This foot carries a spray painting robot in solvent vapour, keeps air in at 2 kPa, and takes 800 N m of overturning and 620 N m of twist; 400 are needed a year. From the middle of its underside (X forward, Z up) it meets four M12 stand bolts on a 224 mm square; a deck at Z 231 with a Ø171.8 plug and eight M6 on Ø185, first at 22.5°; a stop block on M6 at X −92, Y ±15; three 178 × 146 mm cover plates centred at Z 133, at Y ±138 (X 8) and X −158, each on M5 at (±81, 0), (±81, ±55), (0, ±65); a Ø238 × 3 floor plate on sixteen M4 on Ø224; and M8 lifting points at X −58 and 74, Y ±124, Z 214, and X −138, Y ±66, Z 209. A 144 × 116 mm belt drive with 8 mm corners, X −54 to 90, enters from below. The foot also takes an M5 earth screw inside, from below, at X −91, Y 0, Z 16, and an M6 plug in its wall at X −129, Y −90, Z 130; a zero mark at the rear of its top rim lines up with the turret's.

A hollow box with openings on five sides suits a sand casting: A356, cast on its side round one core, treated to T6 and milled from five sides. The round body has an 8 mm wall.

The belt drive sets the floor opening. Its far corners lie 104 mm from the axis, so a Ø210 hole passes them with 1 mm to spare. The hole stays as cast, and a sand casting can stray by more than that, so the drive is held 18 mm further back while it goes through: its corners then reach only 89 mm. The floor plate sits in a recess 7 mm deep, which leaves 4 mm for a gasket and screw heads above the stand.

Each cover plate gets a raised, milled frame. A window of 146 × 114 mm leaves a land 16 mm wide all round, with room for M5 threads 10 mm deep. The deck's plug enters a Ø172 bore. Bosses of Ø22 inside back up the M8 lifting threads.

The foot is 20 mm thick along its middle and, with its draft, 17 at its left and right edges, milled down to 16 under the anchor bolts. Its front edge is milled at X 127, so the robot can be squared to its cell.

CAD program (CadQuery, mm):

```python
"""Base."""

import math
import cadquery as cq

DRAFT = 1.2
SLOPE = math.tan(math.radians(DRAFT))
STOCK = 3
FILLET = 4
PITCH = {3: 0.5, 4: 0.7, 5: 0.8, 6: 1, 8: 1.25, 10: 1.5, 12: 1.75}
CLEAR = {3: 3.4, 4: 4.5, 5: 5.5, 6: 6.6, 8: 9, 10: 11, 12: 14}
MARK_D = 6
FOOT_HALF, FOOT_HEIGHT, FOOT_CORNER, FOOT_DATUM = 129, 20, 14, 127
ANCHOR_PITCH, ANCHOR_PAD, ANCHOR_Z, ANCHOR_ROUND = 224, 99, 16, 5
DRUM_R, DRUM_TOP, COLLAR_R, BASE_TOP = 126, 202, 110, 231
BASE_WALL, BASE_FLOOR, BASE_LIP = 8, 22, 212
PLATE_SIZE = (178, 146)
PLATE_CORNER = 12
PLATE_X, PLATE_Z = 8, 133
SIDE_FACE, REAR_FACE, FRAME = 138, -158, 16
BOSS_SIZE, BOSS_CORNER = (190, 162), 18
WINDOW_SIZE, WINDOW_CORNER = (146, 114), 26
PLATE_SPOTS = [(81, 0), (81, 55), (0, 65), (-81, 55), (-81, 0), (-81, -55), (0, -65), (81, -55)]
PAD_Z = 214  # seats of the hoisting plates
HOIST_SPOTS, HOIST_CLEAR_R = [(-58, 124), (74, 124), (-58, -124), (74, -124)], 124
EYE_X, EYE_Y, EYE_Z = -138, 66, 209
EYE_SPOTS = [(EYE_X, EYE_Y), (EYE_X, -EYE_Y)]
BOTTOM_OPENING = 210
BOTTOM_PLATE_D = 238
BOTTOM_RECESS = 7
PLUG_X, PLUG_Y, PLUG_Z = -129, 90, 130
EAR_X, EAR_Z, EAR_SIZE = -91, 16, (16, 8)  # an earth screw's ear: width and thickness
DECK_SPIGOT = 172
STOP_SPOTS = [(-92, 15), (-92, -15)]
SKIRT_R = 108
PLUG_SEAT = 16


def ring(pcd, count, start=0):
    """A bolt circle."""
    angles = [math.radians(start + k * 360 / count) for k in range(count)]
    return [(pcd / 2 * math.cos(a), pcd / 2 * math.sin(a)) for a in angles]


def up(z, x=0, y=0):
    return cq.Workplane(cq.Plane((x, y, z), (1, 0, 0), (0, 0, 1)))


def down(z, x=0, y=0):
    return cq.Workplane(cq.Plane((x, y, z), (1, 0, 0), (0, 0, -1)))


def left(y, x=0, z=0):
    return cq.Workplane(cq.Plane((x, y, z), (1, 0, 0), (0, 1, 0)))


def right(y, x=0, z=0):
    return cq.Workplane(cq.Plane((x, -y, z), (1, 0, 0), (0, -1, 0)))


def back(x, z=0, y=0):
    return cq.Workplane(cq.Plane((x, y, z), (0, -1, 0), (-1, 0, 0)))


def block(size, axis, radius, centre):
    """A box with its edges along one axis rounded."""
    return cq.Workplane("XY").box(*size).edges(f"|{axis}").fillet(radius).translate(centre)


def drafted(size, radius, x, z, reach):
    """A rounded boss across the part, with draft both ways from Y = 0."""
    section = cq.Sketch().rect(*size).vertices().fillet(radius)
    half = cq.Workplane("XZ", origin=(x, 0, z)).placeSketch(section).extrude(reach, taper=DRAFT)
    return half.mirror("XZ", union=True)


def blended(body, other, radius):
    """Joins two bodies and fillets the seam where their skins meet."""
    skins = [cq.Compound.makeCompound(b.faces().vals()) for b in (body, other)]

    def on_seam(edge):
        middle = cq.Vertex.makeVertex(*edge.positionAt(0.5).toTuple())
        return all(skin.distance(middle) < 0.01 for skin in skins)

    return body.union(other).edges().filter(on_seam).fillet(radius)


def drill(body, plane, spots, d, depth):
    return body.copyWorkplane(plane).pushPoints(spots).hole(d, depth)


def tap(body, plane, spots, d, depth):
    """Blind threaded holes, each with a deeper tapping drill."""
    body = drill(body, plane, spots, d, depth)
    return drill(body, plane, spots, d - PITCH[d], depth + 2 * PITCH[d])


# foot
foot = (
    cq.Workplane("XZ")
    .center(STOCK / 2, FOOT_HEIGHT / 2 - STOCK)
    .rect(2 * FOOT_HALF + STOCK, FOOT_HEIGHT + 2 * STOCK)
    .extrude(FOOT_HALF - 1, taper=DRAFT)
    .faces("<Y").edges("|Z").fillet(FOOT_CORNER)
    .mirror("XZ", union=True)
)
# the underside and the edge that the robot is aligned by
foot = foot.intersect(
    cq.Workplane("XY")
    .box(3 * FOOT_HALF, 3 * FOOT_HALF, 3 * FOOT_HEIGHT, centered=(True, True, False))
    .translate((FOOT_DATUM - 1.5 * FOOT_HALF, 0, 0))
)

# skin
drum = (
    cq.Workplane("XZ")
    .moveTo(0, 10)
    .lineTo(DRUM_R, 10)
    .lineTo(DRUM_R, DRUM_TOP)
    .tangentArcPoint((DRUM_R - 6.4, DRUM_TOP + 12.8), relative=False)
    .lineTo(COLLAR_R + 4, DRUM_TOP + 17)
    .tangentArcPoint((COLLAR_R, DRUM_TOP + 25), relative=False)
    .lineTo(COLLAR_R, BASE_TOP)
    .lineTo(0, BASE_TOP)
    .close()
    .revolve(360, (0, 0, 0), (0, 1, 0))
)
skin = blended(drum, drafted(BOSS_SIZE, BOSS_CORNER, PLATE_X, PLATE_Z, SIDE_FACE), 2 * FILLET)

wide, high = PLATE_SIZE[0] / 2 + 3, PLATE_SIZE[1] / 2 + 4
peak = high + wide * SLOPE
rear_pad = (
    back(0, PLATE_Z)
    .polyline([(wide, high), (0, peak), (-wide, high), (-wide, -high), (0, -peak), (wide, -high)])
    .close()
    .extrude(-REAR_FACE)
    .edges("|X and (>Y or <Y)")
    .fillet(PLATE_CORNER + 3)
)
skin = blended(skin, rear_pad, FILLET).union(foot)
for x, _ in HOIST_SPOTS[:2]:
    skin = skin.union(drafted((32, 30), 6, x, PAD_Z - 9, SIDE_FACE - 2))

# room
inner = (BOSS_SIZE[0] - 2 * BASE_WALL - 4, BOSS_SIZE[1] - 2 * BASE_WALL - 4)
rear_depth = -REAR_FACE - FRAME
room = block((inner[0], 2 * (SIDE_FACE - FRAME), inner[1]), "Y", 10, (PLATE_X, 0, PLATE_Z)).union(
    block((rear_depth, inner[0] - 2, inner[1] - 2), "X", 10, (-rear_depth / 2, 0, PLATE_Z))
)
# bosses for the threads
room = room.cut(up(PAD_Z - 28).pushPoints(HOIST_SPOTS + EYE_SPOTS).circle(11).extrude(28))
inside, opening = DRUM_R - BASE_WALL, DECK_SPIGOT / 2 - STOCK
room = room.union(
    cq.Workplane("XZ")
    .polyline([
        (0, -2 * STOCK),
        (BOTTOM_OPENING / 2, -2 * STOCK),
        (BOTTOM_OPENING / 2, BASE_FLOOR),
        (inside - FILLET, BASE_FLOOR),
        (inside, BASE_FLOOR + FILLET),
        (inside, BASE_LIP - 14),
        (inside - 14, BASE_LIP),
        (opening, BASE_LIP),
        (opening, BASE_TOP + 3 * STOCK),
        (0, BASE_TOP + 3 * STOCK),
    ])
    .close()
    .revolve(360, (0, 0, 0), (0, 1, 0))
)
window_depth = FRAME + STOCK + 1
window_shift = STOCK - window_depth / 2
for side in (1, -1):
    room = room.union(
        block((WINDOW_SIZE[0], window_depth, WINDOW_SIZE[1]), "Y", WINDOW_CORNER,
              (PLATE_X, side * (SIDE_FACE + window_shift), PLATE_Z))
    )
room = room.union(
    block((window_depth, *WINDOW_SIZE), "X", WINDOW_CORNER, (REAR_FACE - window_shift, 0, PLATE_Z))
)
ear_height = EAR_SIZE[1] + 2
room = room.cut(block((32, EAR_SIZE[0], ear_height), "Z", 6, (EAR_X - 8, 0, EAR_Z - 2 + ear_height / 2)))

base = skin.cut(room)
base = base.cut(up(PAD_Z).circle(1.5 * DRUM_R).circle(HOIST_CLEAR_R - 1).extrude(BASE_TOP - PAD_Z))
for side in (1, -1):  # seats of the anchor bolts
    for end in (1, -1):
        base = base.cut(
            block((48, 40, 20), "Y", ANCHOR_ROUND,
                  (end * (ANCHOR_PAD + 24 - ANCHOR_ROUND), side * (ANCHOR_PAD + 20), ANCHOR_Z + 10))
        )

# seats
base = (
    base.copyWorkplane(up(BASE_TOP))
    .pushPoints([(0, 0)])
    .cskHole(DECK_SPIGOT, DECK_SPIGOT + 2, 90, BASE_TOP - BASE_LIP + 1)
)
base = drill(base, down(0), [(0, 0)], BOTTOM_PLATE_D + 2, BOTTOM_RECESS)
base = drill(base, down(EAR_Z - STOCK, EAR_X), [(0, 0)], 26, STOCK)
base = drill(base, right(PLUG_Y + STOCK, PLUG_X, PLUG_Z), [(0, 0)], PLUG_SEAT, STOCK)
base = drill(base, up(EYE_Z + 5), EYE_SPOTS, 22, 5)

# holes
for plane in (left(SIDE_FACE, PLATE_X, PLATE_Z), right(SIDE_FACE, PLATE_X, PLATE_Z), back(REAR_FACE, PLATE_Z)):
    base = tap(base, plane, PLATE_SPOTS, 5, 10)
base = tap(base, up(BASE_TOP), ring(185, 8, 22.5), 6, 12)  # deck
base = tap(base, up(PAD_Z), HOIST_SPOTS, 8, 17)  # hoisting plates
base = tap(base, up(EYE_Z), EYE_SPOTS, 8, 15)  # eye bolts
base = tap(base, down(BOTTOM_RECESS), ring(224, 16), 4, 9)  # bottom plate
anchors = [(a * ANCHOR_PITCH / 2, b * ANCHOR_PITCH / 2) for a, b in ((1, 1), (-1, 1), (-1, -1), (1, -1))]
base = drill(base, down(0), anchors, CLEAR[12], FOOT_HEIGHT)
base = tap(base, up(BASE_TOP), STOP_SPOTS, 6, 14.5)  # stop block
base = drill(base, down(EAR_Z, EAR_X), [(0, 0)], 5, EAR_SIZE[1])  # earth
base = drill(base, right(PLUG_Y, PLUG_X, PLUG_Z), [(0, 0)], 6, BASE_WALL)  # plug

# zero mark: a round flute in the rim
base = base.cut(up(BASE_TOP - 4, -(SKIRT_R - 0.5 + MARK_D)).slot2D(2 * MARK_D, MARK_D).extrude(4))

result = base
```
